On one side of a hanging nest box only the top of the roof slope is fixed; the rest opens. This fixed piece carries the hinges and lets the hanging rope out.

Datum: the ridge at mid-length; distances run down the 45 degree slope.

- It rests on two gables 6 mm thick, centred 54 mm either side of mid-length, and meets the other slope on a vertical plane.
- The opening part starts at 25.8 mm. The gap must stay under 1 mm.
- Two hinges have their pins over 25.4 mm, centred 36.5 mm either side of mid-length. Their screw holes are 4.6 mm up from the pin and 6 mm either side of the hinge's middle. The 2 mm screws reach 5.2 mm into the wood, and no point may show below.
- Two 3 mm rope legs pass upright, 6 mm forward of mid-length, to a 12 mm knot underneath. The knot pushes this piece off with 39 N.
- The house's mass centre is 13.9 mm to this side and 158 mm below the rope's exit. It must hang within 5 degrees.
- Outdoors; 3,000 a year.

Hanging straight decides where the rope goes. On the ridge line the house would lean atan(13.9/158) = 5.03 degrees. The 6 mm hole is therefore drilled plumb, 2.5 mm to this side, which gives 4.1 degrees. It takes both legs side by side, and the knot cannot follow.

The strip is 6 mm spruce, 25 mm wide, leaving a 0.8 mm seam. It is 145 mm long with the grain lengthwise, because it spans the gables like a beam. At the hole, 39 N bends it to about 13 MPa, low for spruce.

Two countersunk 2 mm screws, 13 mm down the slope, back up the glue on the gables. The front one takes 39 x 60/108 = 22 N. Two brads pin the ridge joint. The hinge pilots are 1.4 mm and stop at 5.2 mm, short of the nest.

CAD program (CadQuery, mm):

```python
"""Ridge strip."""

from math import cos, radians, tan
import cadquery as cq

BOARD = 6
PITCH = 45
BODY_D = 114
ROOF_L = 145
STRIP_W = 25
SEAM = 0.8
HINGE_Y = 36.5
ROPE_X, ROPE_Y = 2.5, -6  # on this strip's side of the ridge, so that the house hangs within 5 degrees
ROPE_HOLE = 6
HINGE_HX = 4.6
HINGE_HY = 6
PILOT = 1.4
HINGE_PILOT = 5.2
CLEAR, SINK, BRAD_PILOT = 2.2, 4, 0.8
STRIP_SCREW_S = 13  # the strip bears half the hanging load; its screws are sunk flush and painted over
RIDGE_BRAD_S = 3.5
RIDGE_BRAD_Y = 38
SLOPE = tan(radians(PITCH))
GABLE_Y = (BODY_D - BOARD) / 2
SEAM_S = STRIP_W + SEAM / 2
STRIP_SCREWS = [(STRIP_SCREW_S, j * GABLE_Y) for j in (-1, 1)]
RIDGE_BRADS = [(RIDGE_BRAD_S, j * RIDGE_BRAD_Y) for j in (-1, 1)]  # through the mitre, into the left roof
HINGE_HOLES = [j * HINGE_Y + k * HINGE_HY for j in (-1, 1) for k in (-1, 1)]
STRIP_PILOTS = [(SEAM_S - HINGE_HX, y) for y in HINGE_HOLES]
ROPE_ENTRY = cq.Plane(
    origin=(ROPE_X / cos(radians(PITCH)), ROPE_Y, 0),
    xDir=(1, 0, SLOPE),
    normal=(-SLOPE, 0, 1),
)  # plumb once the strip is on the roof


def roof_section(width):
    """A roof board with a plumb-cut upper edge, as (down the slope, out of the roof)."""
    return [(0, 0), (BOARD * SLOPE, -BOARD), (width, -BOARD), (width, 0)]


def roof_board(width, length):
    return cq.Workplane("XZ").polyline(roof_section(width)).close().extrude(length / 2, both=True)


rope_hole = cq.Workplane(ROPE_ENTRY).circle(ROPE_HOLE / 2).extrude(STRIP_W, both=True)

strip = (
    roof_board(STRIP_W, ROOF_L)
    .faces(">Z")
    .workplane(origin=(0, 0, 0))
    .pushPoints(STRIP_PILOTS)
    .hole(PILOT, HINGE_PILOT)
    .pushPoints(STRIP_SCREWS)
    .cskHole(CLEAR, SINK, 90)
    .pushPoints(RIDGE_BRADS)
    .hole(BRAD_PILOT)
    .cut(rope_hole)
)

result = strip
```
